A 60 mm pin joins a cylinder's rod eye to the two-plate lever of a grab. From the lever's middle, the eye reaches 31 mm to each side and the plates begin at 53 mm. The space between needs a seat that widens the pin's bearing and locks the pin through its 11 mm cross hole at 42.5 mm. Each lever plate is 30 mm thick and rounded off 50 mm from the pin's axis, and nothing may stand out past that. One side of the lever takes up to 325 kN. Friction turns the pin with 1.2 kN m, shared by two seats. The lever works in grit; 240 seats are made a year.

A ring 21 mm long fills the space and leaves 1 mm beside the eye. With the plate it gives 49 mm of bearing after lead-ins: 325,000 / (49 × 60) = 111 MPa.

The ring is turned from S355, 90 mm outside, and welded to the plate. Its bore is finished to 60 mm after welding, in line with its mate.

An M10 screw crosses ring and pin. One wall is counterbored 17 mm wide, with its seat 36.5 mm from the axis, so that washer and head end at 48 mm, inside the lever's rounding. The opposite wall is threaded, which saves a nut; an 80 mm screw has 12 mm of thread in it. Friction puts about 10 kN on the screw at each side of the pin. The counterbore leaves only 2 mm of ring at each end.

The model, in OpenSCAD:

```openscad
// Lever boss. The rod pin's cross screw sinks into one wall and is threaded into the other.
// The origin is on the pin's axis in the middle of the ring, 42.5 mm from the lever's middle; z runs along the pin, and the screw's head is at +x.

$fn = 180;

ROD_PIN_D = 60;
EDGE = 1;  // chamfer at the bore's mouths and on the outer edges
LEVER_GAP = 106;
LEVER_BOSS_D = 90;
ROD_BOLT_D = 10;
ROD_BOLT_SEAT = 36.5;
ROD_BOLT_HOLE = 11;
ROD_BOLT_COUNTERBORE = 17;
EYE_PLAY = 1;
ROD_EYE_W = 62;
LEVER_IN = LEVER_GAP / 2;
LEVER_BOSS_H = LEVER_IN - ROD_EYE_W / 2 - EYE_PLAY;

// The inside of a half section from its top down, chamfered at both mouths.
function bore_wall(diameter, low, high, lead_in = EDGE) =
    let (radius = diameter / 2)
    [[radius + lead_in, high], [radius, high - lead_in], [radius, low + lead_in], [radius + lead_in, low]];

function outer_wall(diameter, low, high, lead_in = EDGE) =
    let (radius = diameter / 2)
    [[radius - lead_in, low], [radius, low + lead_in], [radius, high - lead_in], [radius - lead_in, high]];

module ring() {
    difference() {
        rotate_extrude()
            polygon(concat(
                outer_wall(LEVER_BOSS_D, -LEVER_BOSS_H / 2, LEVER_BOSS_H / 2),
                bore_wall(ROD_PIN_D, -LEVER_BOSS_H / 2, LEVER_BOSS_H / 2)
            ));
        rotate([0, -90, 0])
            cylinder(d = ROD_BOLT_D, h = LEVER_BOSS_D);
        rotate([0, 90, 0])
            cylinder(d = ROD_BOLT_HOLE, h = LEVER_BOSS_D);
        translate([ROD_BOLT_SEAT, 0, 0])
            rotate([0, 90, 0])
                cylinder(d = ROD_BOLT_COUNTERBORE, h = LEVER_BOSS_D);
    }
}

ring();
```
